Please design the cover for the back of a small quadcopter. It hides the flight board and gives the aircraft its look, which should recall a small aeroplane. Datum: floor under the rotors' middle, nose to −x, mm.

- It sits on the frame's sloping deck and ends at a raised block of the frame that starts at x 45.5 and is 13 wide and 46.3 high.
- The deck runs out into guards round the rotors, with openings of radius 25. Its front plane passes z 30.4 at the front rotors' axes and climbs 6° to the tail and 8° to the middle. A ramp through (−18, ±13, 34.7) climbs 23.5° to the tail and 19° to the middle, blended in by radius 20. It leads to the rear deck, which is 42.5 high up to y ±9 and climbs 8° outward from there.
- Screws, 1.2 thick, come from below at (−26, 0), seat z 41, and (39.5, 0), seat z 43, in round sockets 2.8 across.
- In front it traps a dome of radius 10.5 centred at (−53, 0, 27.8).
- Propellers of radius 23.4 turn at (±32.5, ±34), partly beside it.
- Under it an aerial wire for 2.4 GHz runs at z 47, from x −3 to 12.

The whole aircraft may be 60 high. Every gram costs flight time. Expect knocks from crashes down to 0 °C. Yearly need: 50,000.

The aerial rules out metal, and weight and knocks point to a thin, tough plastic: polypropylene, 0.7 mm thick, injection moulded in a polished cavity, because it gives the aircraft its look. It must be an impact copolymer, since the plain homopolymer turns brittle at about 0 °C.

The skin is lofted through twelve sections, with its crown at z 51.3, above the aerial. Four scallops of about 25.3 mm radius round the rotor axes keep it 1.9 mm from the blade tips. Its lower edge is cut to the deck's own slopes, so it sits down all round, and a lip reaches over the frame's tail block. A solid lip is up to 2.1 mm thick, three times the skin, and its polished face sinks, so the lip is cored from below to a 0.7 mm skin. A wall across the roof in front of the block leaves a sink mark too. The hollow therefore runs straight on into the lip, and only two short webs remain, which cover the gaps beside the 13 mm wide block.

A spherical seat, 0.1 mm larger than the dome, holds the dome without a screw. Two bosses of 2.6 mm hang from the roof into the frame's sockets and take the screws from inside, so no head shows.

The tail carries two fins, about 1 mm thick, that spread toward the rear and end at z 53.9. A groove 0.3 mm wide and 0.2 mm deep draws the windscreen; it is sunk along the mould's pull and needs no slide.

CAD program (build123d, mm):

```python
"""Canopy."""

from functools import cache
from math import hypot, radians, tan
from build123d import *

WALL = 0.7
DRAFT = 1
FINE_DRAFT = 0.5
GAP = 0.1
FAR = 90  # reach of trimming bodies
PILOT_D = 1.1
SHORT_PILOT_D = 0.95
SHORT_BOSS_D = 2.6
ROTOR_X, ROTOR_Y = 32.5, 34
GUARD_R = 25
FRONT_Z, FRONT_RISE, FRONT_DROOP = 30.4, 6, 8  # top of a front guard at its axis, and its slopes
REAR_Z = 46
DIHEDRAL = 8
RAMP_AT, RAMP_RISE, RAMP_DROOP, RAMP_BLEND = (-18, -13, 34.7), 23.5, 19, 20
SPINE_Y = ROTOR_Y - GUARD_R
WAIST_X = 2.9
TAIL_BLOCK_X = 45.5
TAIL_BLOCK_Y = 6.5  # half the block's width
TAIL_BLOCK_Z = 46.3
RING_EDGE_R = 0.6
CANOPY_SCREWS = [(-26, 41), (39.5, 43)]  # x and height of the seats
NOSE_X, NOSE_Z, NOSE_R = -53, 27.8, 10.5
CANOPY = [(-62, 27.6, 7.5, 9.8, 23), (-57, 33, 8.7, 11.5, 28.5), (-50, 37.6, 9.4, 12.7, 32), (-41, 42, 9.5, 12.9, 34.5),
          (-32, 45.5, 8.9, 12.7, 36.3), (-22, 48.3, 8.1, 12.6, 38), (-12, 50.2, 7.6, 12.6, 40.5), (-2, 51.3, 7.4, 12.7, 43),
          (10, 51.2, 7.2, 12.6, 44.5), (24, 50.1, 7, 11.8, 44.6), (37, 49.2, 6.6, 9.8, 44.4), (49, 48.2, 5.6, 7.4, 44)]
CROWN, SHOULDER_R, SKIRT_H, SKIRT_FLARE = 1, 1.5, 9, 1
FIN_FROM, FIN_TO, FIN_T = (23, 1.6), (41, 5.6), 1.05
FIN = [(22.5, 46, 0), (22.5, 49.6, 0), (31.8, 53.9, 3), (35, 53.85, 0), (35.6, 53.5, 0), (36.2, 53.8, 0), (41.3, 53.7, 1.2), (41.6, 46, 0)]  # x, z, corner radius
SCREEN = [(-25, -11.4, 0), (-12.2, -11.75, 2.2)]  # the windscreen's seam from above: x, y, corner radius
SEAM_W, SEAM_DEPTH = 0.3, 0.2
BELLY_TOP = 32.4


def slope(angle):
    return tan(radians(angle))


def rear_z(y):
    """Height of the rear guards' top, which is level along the spine."""
    return REAR_Z + slope(DIHEDRAL) * (max(abs(y), SPINE_Y) - ROTOR_Y)


def outline(corners, grow=0):
    """A polygon of (u, v) or (u, v, radius) corners, grown all round."""
    with BuildSketch() as sketch:
        with BuildLine():
            Polyline([c[:2] for c in corners], close=True)
        make_face()
        for u, v, radius in (c for c in corners if len(c) > 2 and c[2]):
            fillet(sketch.vertices().sort_by_distance((u, v, 0))[0], radius)
        if grow:
            offset(amount=grow, kind=Kind.INTERSECTION)
    face = sketch.face()
    return face if face.normal_at().Z > 0 else -face


def both_sides(corners):
    """The corners of the left side, followed by their mirror images."""
    return corners + [(c[0], -c[1], *c[2:]) for c in reversed(corners)]


def rectangle(x0, x1, y0, y1, radius=0):
    return [(x0, y0, radius), (x1, y0, radius), (x1, y1, radius), (x0, y1, radius)]


def drafted(face, z0, z1, angle=0):
    """The face at z0, closing in by the angle on its way up or down to z1."""
    way = (0, 0, 1 if z1 > z0 else -1)
    with BuildPart() as body:
        extrude(Pos(0, 0, z0) * face, amount=abs(z1 - z0), dir=way)
        if angle:
            draft(body.faces().sort_by(Axis.Z)[1:-1], Plane((0, 0, z0), z_dir=way), angle)
    return body.part


def brick(x0, x1, y0, y1, z0, z1, angle=0, radius=0):
    return drafted(outline(rectangle(x0, x1, y0, y1, radius)), z0, z1, angle)


def across(corners, y0=-FAR, y1=FAR, grow=0):
    """A side view (x, z) extruded from y0 to y1."""
    side = Plane.XZ.offset(-y0) * outline(corners, grow)
    with BuildPart() as body:
        extrude(side, amount=y1 - y0, dir=(0, 1, 0))
    return body.part


def along(corners, x0=-FAR, x1=FAR):
    """A front view (y, z) extruded from x0 to x1."""
    front = Plane.YZ.offset(x0) * outline(corners)
    with BuildPart() as body:
        extrude(front, amount=x1 - x0, dir=(1, 0, 0))
    return body.part


def turned(corners):
    """A half section (r, z) revolved about z."""
    half = Plane.XZ * outline(corners)
    with BuildPart() as body:
        revolve(half, Axis.Z)
    return body.part


def post(x, y, d, z0, z1, angle=0):
    """A round boss or hole, d across at z0 and closing in by the angle toward z1."""
    end = d / 2 - abs(z1 - z0) * slope(angle)
    return Pos(x, y, 0) * turned([(0, z0), (d / 2, z0), (end, z1), (0, z1)])


def pilot(x, y, z0, z1, angle=0, d=PILOT_D):
    """The hole for a screw that enters at z0 and points up, with its lead-in."""
    r = d / 2
    return Pos(x, y, 0) * turned([(0, z0), (r + 0.2, z0), (r, z0 + 0.3), (r - (z1 - z0) * slope(angle), z1), (0, z1)])


def below(x, y, z, rise, droop):
    """What lies on the left side under a plane through (x, y, z) that climbs to the tail by rise and to the middle by droop."""
    corners = [(u, v, z + slope(rise) * (u - x) + slope(droop) * (v - y)) for u, v in ((-FAR, -FAR), (FAR, -FAR), (FAR, 0), (-FAR, 0))]
    top = Face(Wire.make_polygon(corners))
    with BuildPart() as body:
        extrude(top, amount=2 * FAR, dir=(0, 0, -1))
        split(bisect_by=Plane.XY.offset(-FAR / 2), keep=Keep.TOP)
    return body.part


def edges_between(part, first, second):
    """The edges where a face of the first kind meets one of the second; a kind is a test of the face's normal."""
    rims = [{e for f in part.faces() if kind(f.normal_at()) for e in f.edges()} for kind in (first, second)]
    return list(rims[0] & rims[1])


def under_front(drop):
    return below(-ROTOR_X, -ROTOR_Y, FRONT_Z - drop, FRONT_RISE, FRONT_DROOP)


def under_rear(height, drop):
    """What lies on the left side under the rear guard's top or floor, lowered by drop."""
    return along([(-FAR, height(FAR) - drop), (-SPINE_Y, height(0) - drop), (0, height(0) - drop), (0, -FAR / 2), (-FAR, -FAR / 2)])


@cache
def under_deck(drop=0):
    """What lies under the frame's top on the left side: front guard, blended ramp and rear guard."""
    with BuildPart() as deck:
        add(under_front(drop))
        add(below(*RAMP_AT[:2], RAMP_AT[2] - 1.1 * drop, RAMP_RISE, RAMP_DROOP))
        fillet(edges_between(deck.part, lambda n: n.Z > 0.95, lambda n: 0.5 < n.Z < 0.95), RAMP_BLEND + drop)
        add(brick(WAIST_X, FAR, -FAR, 0, 0, FAR))
        add(under_rear(rear_z, drop), mode=Mode.INTERSECT)
    return deck.part


def opening(x, y, r, z):
    """A round opening of radius r at height z, wider at the top."""
    return post(x, y, 2 * (r + (60 - z) * slope(DRAFT)), 60, 10, DRAFT)


def guard_openings(grow=0, side=-1):
    return [opening(-ROTOR_X, side * ROTOR_Y, GUARD_R + grow, FRONT_Z), opening(ROTOR_X, side * ROTOR_Y, GUARD_R + grow, REAR_Z)]


def canopy_section(k, inset):
    x, top, shoulder, knee, knee_z = CANOPY[k]
    before, after = CANOPY[max(k - 1, 0)], CANOPY[min(k + 1, len(CANOPY) - 1)]
    sink = inset * hypot(1, (after[1] - before[1]) / (after[0] - before[0]))
    left = [(inset - knee - SKIRT_FLARE, knee_z - SKIRT_H), (inset - knee, knee_z - 0.3 * sink), (0.75 * inset - shoulder, top - CROWN - sink)]
    right = [(-y, z) for y, z in left]
    with BuildSketch(Plane.YZ.offset(x)) as section:
        with BuildLine():
            Polyline(*reversed(left), *right)
            ThreePointArc(right[-1], (0, top - sink), left[-1])
        make_face()
        fillet(section.vertices().sort_by(Axis.Y)[-2:], SHOULDER_R - inset)
    return section.sketch.face()


@cache
def canopy_body(inset=0):
    """The canopy's skin, or a body that far inside it, less the four scallops that clear the propellers."""
    sections = [canopy_section(k, inset) for k in range(len(CANOPY))]
    with BuildPart() as body:
        loft(sections)
        add([*guard_openings(RING_EDGE_R / 2 + inset), *guard_openings(RING_EDGE_R / 2 + inset, 1)], mode=Mode.SUBTRACT)
    return body.part


@cache
def under_canopy():
    """The frame's top as the canopy's edge follows it."""
    with BuildPart() as seat:
        add(under_deck())
        mirror(about=Plane.XZ)
        add(brick(TAIL_BLOCK_X - 3 * GAP, FAR, -FAR, FAR, rear_z(0) - 1, TAIL_BLOCK_Z + GAP, 3 * DRAFT))
    return seat.part


def canopy_room(inset=WALL):
    """The hollow under the skin. It runs on into the lip over the tail block, between two webs that cover the gaps beside the block."""
    web_x, half = TAIL_BLOCK_X - 2 * GAP - inset, TAIL_BLOCK_Y - 5 * GAP
    lip = brick(0, CANOPY[-1][0] - inset, -half, half, rear_z(0) - 1, FAR, FINE_DRAFT)
    with BuildPart() as room:
        add(canopy_body(inset))
        add(brick(-FAR, web_x, -FAR, FAR, 0, FAR) + lip, mode=Mode.INTERSECT)
    return room.part


def fins():
    (x0, y0), (x1, y1), half = FIN_FROM, FIN_TO, FIN_T / 2
    with BuildPart() as pair:
        add(drafted(outline([(x0, y0 - half), (x1 + 0.5, y1 - half, 0.5), (x1 + 0.5, y1 + half, 0.5), (x0, y0 + half)]), 47, 55, DRAFT))
        add(across(FIN), mode=Mode.INTERSECT)
        mirror(about=Plane.XZ)
    return pair.part


def screen_seam():
    """A groove, sunk along the mould's pull, from each front scallop round the windscreen's corner and over the crown."""
    with BuildPart() as seam:
        add(drafted(outline(both_sides(SCREEN)), BELLY_TOP, FAR))
        add([drafted(outline(both_sides(SCREEN), -SEAM_W), BELLY_TOP, FAR), canopy_body(SEAM_DEPTH)], mode=Mode.SUBTRACT)
        split(bisect_by=Plane.YZ.offset(SCREEN[0][0] + 3), keep=Keep.TOP)
    return seam.part


def nose_seat():
    with BuildPart() as seat:
        with Locations((NOSE_X, 0, NOSE_Z)):
            Sphere(NOSE_R + GAP, rotation=(0, 0, 180))
    return seat.part


@cache
def make_canopy():
    with BuildPart() as bosses:
        add([post(x, 0, SHORT_BOSS_D, z, 55, -FINE_DRAFT) for x, z in CANOPY_SCREWS])
        add(canopy_body(WALL / 2), mode=Mode.INTERSECT)
    with BuildPart() as canopy:
        add(canopy_body())
        add(fins())
        add(canopy_room(), mode=Mode.SUBTRACT)
        add(under_canopy(), mode=Mode.SUBTRACT)
        add(nose_seat(), mode=Mode.SUBTRACT)
        add(screen_seam(), mode=Mode.SUBTRACT)
        add(bosses.part)
        add([pilot(x, 0, z, z + 5, FINE_DRAFT, SHORT_PILOT_D) for x, z in CANOPY_SCREWS], mode=Mode.SUBTRACT)
    return canopy.part


result = make_canopy()
```
